At the rear of a rotary actuator a magnet turns with the shaft, and magnetic switches outside sense it. This part closes the rear and carries the switches. Datum: the rear face of the ring in front.

- Ring: 50 mm outside, 36.5 mm bore. Gaps 8 mm wide and 5.5 mm deep at 0, 120 and 240 degrees, with M4 threads on a 43 mm circle; the screw heads are 7 mm wide and 2.6 mm high.
- The turning magnet carrier reaches 9.3 mm from the axis and 17.3 mm to the rear.
- The switch holders straddle a 24 mm cylinder. Their curved clamp nuts, 7 mm wide, lie between 7.5 and 10.3 mm from the axis, centred at 23.75 mm, and pull outward with 300 N through an opening 3.5 mm wide. They may stand anywhere round it.
- A separate end cap forms the opening's rear side, from 25.5 mm on. It needs a 7 mm pilot and a 3 mm thread-forming screw on the axis.
- 5 to 60 °C; 10,000 a year.

The wall lies between magnet and switch, so it must not be magnetic, and it must bear clamp nuts and a thread-forming screw. Glass-filled PBT does both, in one moulding.

Flange, tower and neck are a single shell of about 2 mm wall, so it cools evenly. The tower's inside of 20 mm clears the magnet carrier by 0.7 mm, and its ceiling lies at 18 mm.

The nuts need a T-slot all round. Only its front lip is on this part: a rim from 10.3 to 12 mm radius and 2 mm high, open to the rear. The end cap supplies the other lip, so the mould opens straight, without slides.

Three lugs seat on the floors of the ring's gaps and the flange's rim stands 0.3 mm clear. The screw heads sink into pockets 3.5 mm deep. Their holes leave only about 1.2 mm to the rim, which is enough for a place that is just clamped.

The part in build123d (millimetres):

```python
"""Base cover. Flange, tower and neck as one shell; origin on the ring's rear face."""

from math import cos, radians, sin, tan
from build123d import *

BODY_D = 50
BODY_L = 40
RING_L = 24.5
FLANGE_T = 5.5
BASE_AT = BODY_L + RING_L
BOLT_R = 43 / 2
SCREW_ANGLES = (0, 120, 240)
NOTCH_DEPTH = 5.5
LUG_W = 7.6
JOINT_GAP = 0.3  # the lugs seat, the rims stand clear
EDGE = 0.3
CORE_DRAFT = 2
RESIN_DRAFT = 0.6
M4_CLEAR = 4.3
RING_BORE = 36.5
WALL = 2
ROOT = 0.6
TOWER_D, NECK_D = 24, 14
GROOVE_AT, TRACK_W = 86.5, 3.5
TRACK_R, TRACK_UNDERCUT = 10.3, 2  # the groove is a T-slot
POCKET_W, POCKET_DEPTH = 10, 3.5
SPIGOT_D, SPIGOT_H, COVER_PILOT, COVER_BOSS_D, COVER_BOSS_L = 7, 1, 2.5, 6.4, 7
COVER_AT = GROOVE_AT + TRACK_W


def polar(radius, angle):
    return radius * cos(radians(angle)), radius * sin(radians(angle))


def bolt_points(angles):
    return [polar(BOLT_R, a) for a in angles]


def slope(length, angle):
    return length * tan(radians(angle))


def section(points, plane=Plane.XZ):
    """A closed outline; on Plane.XZ it is a half section (radius, z) to revolve. A third number rounds that corner."""
    with BuildSketch(plane, mode=Mode.PRIVATE) as sketch:
        with BuildLine():
            Polyline([p[:2] for p in points], close=True)
        make_face()
        for x, y, radius in (p for p in points if len(p) == 3):
            fillet(sketch.vertices().sort_by_distance((x, y, 0))[0], radius)
    return sketch.sketch


def rim_slots(z, width, angles):
    """Round-ended slots from the bolt circle out through the rim."""
    with BuildSketch(Plane.XY.offset(z), mode=Mode.PRIVATE) as sketch:
        with Locations([Rot(0, 0, a) * Pos(BOLT_R + width / 2, 0) for a in angles]):
            SlotCenterToCenter(width, width)
    return sketch.sketch


rim, tower, neck = BODY_D / 2, TOWER_D / 2, NECK_D / 2
lip, top = GROOVE_AT - BASE_AT, COVER_AT - BASE_AT
deck, lean, short = lip - TRACK_UNDERCUT, slope(lip - FLANGE_T, RESIN_DRAFT), slope(COVER_BOSS_L, RESIN_DRAFT)
floor = FLANGE_T - POCKET_DEPTH
outside = [(rim + WALL, JOINT_GAP), (rim + WALL, FLANGE_T), (tower + lean, FLANGE_T, ROOT), (tower, lip), (TRACK_R, lip), (TRACK_R, deck),
           (neck, deck, ROOT), (neck - short, top)]
spigot = [(SPIGOT_D / 2, top), (SPIGOT_D / 2, top + SPIGOT_H - EDGE), (SPIGOT_D / 2 - EDGE, top + SPIGOT_H), (COVER_PILOT / 2, top + SPIGOT_H),
          (COVER_PILOT / 2, top - COVER_BOSS_L), (COVER_BOSS_D / 2 - short, top - COVER_BOSS_L)]
inside = [(COVER_BOSS_D / 2, top - WALL, ROOT), (neck - WALL - short, top - WALL, ROOT), (neck - WALL, deck - WALL, ROOT),
          (tower - WALL, deck - WALL, ROOT), (tower - WALL + lean, FLANGE_T - WALL, WALL), (rim - WALL - short, FLANGE_T - WALL, ROOT),
          (rim - WALL, JOINT_GAP)]
with BuildPart() as cover:
    revolve(section(outside + spigot + inside), Axis.Z)
    # Screw bosses and lugs, trimmed with the flange to its drafted rim
    extrude(rim_slots(JOINT_GAP, POCKET_W + 1.5 * WALL, SCREW_ANGLES), FLANGE_T - WALL, taper=-CORE_DRAFT)
    extrude(rim_slots(-NOTCH_DEPTH, LUG_W, SCREW_ANGLES), NOTCH_DEPTH + JOINT_GAP, taper=-CORE_DRAFT)
    revolve(section([(RING_BORE / 2 + short, -NOTCH_DEPTH), (rim - slope(NOTCH_DEPTH, CORE_DRAFT), -NOTCH_DEPTH), (rim, JOINT_GAP),
                     (rim - short, FLANGE_T - EDGE), (rim - short - 2 * EDGE, FLANGE_T + EDGE), (rim - WALL, BODY_D), (0, BODY_D),
                     (0, JOINT_GAP), (RING_BORE / 2, JOINT_GAP)]), Axis.Z, mode=Mode.INTERSECT)
    extrude(rim_slots(floor, POCKET_W, SCREW_ANGLES), POCKET_DEPTH, taper=-CORE_DRAFT, mode=Mode.SUBTRACT)
    with Locations(bolt_points(SCREW_ANGLES)):
        Hole(M4_CLEAR / 2)

result = cover.part
```
